Each side of our toy truck's bonnet gets a lamp-like pod, in orange. It also touches first when the robot backs into a wall, and takes a 30 N knock along its length.

Datum: the pod's forward end. The pod lies level against the flat outer face of the cab wall, which is 2 thick. That wall has two 2.4 mm holes on the pod's centreline, 10 and 26 behind the datum, open to the inside. The bonnet itself ends 37 behind the datum, so the pod must reach past that, but no further than 45. Keep within 20 of the wall and 20 in height.

The forward end should look like a lamp. No fastener may show outside. Children will handle it, indoors. We need 40 a year.

A lamp shape is round, so the pod is turned from orange ABS rod, 14 in diameter, and a flat is then milled on it to lie against the wall. At 40 a year that needs no tool of its own.

It is 39 long and so stands 2 mm past the bonnet. The rear end is rounded to 5 mm for hands and walls. The forward end has a recess 8 across and 1.5 deep with a conical floor, which reads as a lamp.

The flat lies 6.4 from the axis. Two pilot holes, 1.7 × 6, take 2.2 × 6.5 tapping screws from inside the wall, so the outside stays clean; 4.5 mm of each screw grips. A 30 N knock along the axis turns the pod about its forward end by 30 × 6.4 = 192 N·mm, which pulls the rear screw, 26 mm away, with about 7 N.

The model, in build123d:

```python
"""Pod. z is its axis, the front face lies on z = 0, the flat at +x."""

import math
from build123d import *

TAPPER_PILOT = 1.7
TAPPER_DEPTH = 6
POD_D = 14
POD_L = 39
POD_NOSE_R = 5
POD_FLAT, POD_EYE_D, POD_EYE_DEPTH = 6.4, 8, 1.5
POD_SCREWS = (10, 26)  # from its front face

eye = POD_EYE_D / 2
with BuildPart() as pod:
    with BuildSketch(Plane.XZ) as section:
        Polygon((0, -POD_L), (POD_D / 2, -POD_L), (POD_D / 2, 0), (eye, 0), (eye, -POD_EYE_DEPTH), (0, -POD_EYE_DEPTH - eye * math.tan(math.radians(31))), align=None)
        fillet(section.vertices().sort_by_distance((POD_D / 2, -POD_L))[0], POD_NOSE_R)
        fillet(section.vertices().sort_by_distance((POD_D / 2, 0))[0], 1)
    revolve(axis=Axis.Z)
    split(bisect_by=Plane.YZ.offset(POD_FLAT), keep=Keep.BOTTOM)
    with Locations(*[Location((POD_FLAT, 0, -along), (0, 90, 0)) for along in POD_SCREWS]):
        Hole(TAPPER_PILOT / 2, TAPPER_DEPTH)

result = pod.part
```
